The throwing arm of a 1.5 kg combat robot swings on this fixed tube. From the robot's centreline, the arm's 19.4 mm bore covers 15 mm each way, and 19 mm clamp seats grip from 40 to 58 mm; axle bolts end at 59.4 mm. Between them sit torsion springs whose bores shrink to 19.5 mm. At 42.7 mm each side an M5 bolt enters from the rear and reaches the axis, in a square nut 8 mm wide and 4 mm thick inside the tube. A 3 mm pin crosses the middle from front to rear. A 6 mm locking pin crosses the axis 7.5 mm left of centre, 35° above rearward, or 7.5 mm right, at 105°. A missed shot loads the middle with up to 1,600 N; a stalled winder puts 25 N m through the left locking pin. Yearly need: three.

The neighbours fix the 19 mm outside and nearly fix the length, which I make 116 mm. The wall is the real choice: the nut needs room inside, and the locking pin needs metal to bear on.

I turn and bore 20 × 2 mm 6061-T6 tube to a 1.2 mm wall, then cross-drill it in a jig.

- **Bending:** at a locking hole the moment is about 24,500 N mm. With both hole edges in the worst position, the section modulus is 159 mm³, which gives 154 MPa against a yield of about 240.
- **Locking pin:** 25 N m across 17.8 mm is 1,400 N on each wall. Over 6 × 1.2 mm that is 195 MPa of bearing pressure.

The locking holes are 6.1 mm and go through both walls. The bolt holes, 5.1 mm, pierce only the rear wall, so the front stays whole there. Chamfered outer ends help the arm and springs slide on.

The model, in build123d:

```python
"""Pivot tube."""

from math import acos, atan2, degrees, hypot
from build123d import *

SIDES = (1, -1)  # right, left
UP = (Align.CENTER, Align.CENTER, Align.MIN)
LEAD_IN = 0.5
SHOULDER_D = 6
TUBE_D, TUBE_WALL, TUBE_HALF, ANCHOR_HOLE = 19, 1.2, 58, 5.1
CROSS_PIN_D = 3
WIRE, COIL_R, COIL_PITCH, COIL_TURNS, COIL_FROM = 3, 11.6, 3.1, 6, 19.7  # music wire EN 10270-1 DH: 1200 MPa armed, of 1290 allowed
HOOK_R = (SHOULDER_D + WIRE) / 2
ARM_RAISED = 70
ARM_HALF = 15
BEAM_UNDER = 22
BEAM_BACK = 42
BOLT_LINE = (BEAM_UNDER + BEAM_BACK) / 2
LEG_BOLT = (29, BOLT_LINE)
LOCK_ANGLE = 75
LOCK_HOLE = 6.1
TUBE_R = TUBE_D / 2
LEG_ANGLE = 180 - ARM_RAISED - degrees(atan2(LEG_BOLT[1], LEG_BOLT[0]) + acos((COIL_R + HOOK_R) / hypot(*LEG_BOLT)))
COIL_ARC = 360 * COIL_TURNS + LEG_ANGLE
ANCHOR_X = round(COIL_FROM + COIL_PITCH * COIL_ARC / 360 + HOOK_R, 1)
LOCKS = [(side * ARM_HALF / 2, 180 - raised - LOCK_ANGLE) for side, raised in ((-1, ARM_RAISED), (1, 0))]  # x and direction of the tube's two holes

with BuildPart() as tube:
    with BuildSketch(Plane.YZ):
        Circle(TUBE_R)
        Circle(TUBE_R - TUBE_WALL, mode=Mode.SUBTRACT)
    extrude(amount=TUBE_HALF, both=True)
    chamfer(tube.edges().filter_by(GeomType.CIRCLE).group_by(SortBy.RADIUS)[-1], LEAD_IN)
    with Locations([Pos(side * ANCHOR_X, 0, 0) * Rot(-90, 0, 0) for side in SIDES]):
        Cylinder(ANCHOR_HOLE / 2, TUBE_R, align=UP, mode=Mode.SUBTRACT)
    with Locations([Pos(x, 0, 0) * Rot(angle - 90, 0, 0) for x, angle in LOCKS]):
        Hole(LOCK_HOLE / 2)
    with Locations(Rot(-90, 0, 0)):
        Hole(CROSS_PIN_D / 2)

result = tube.part
```
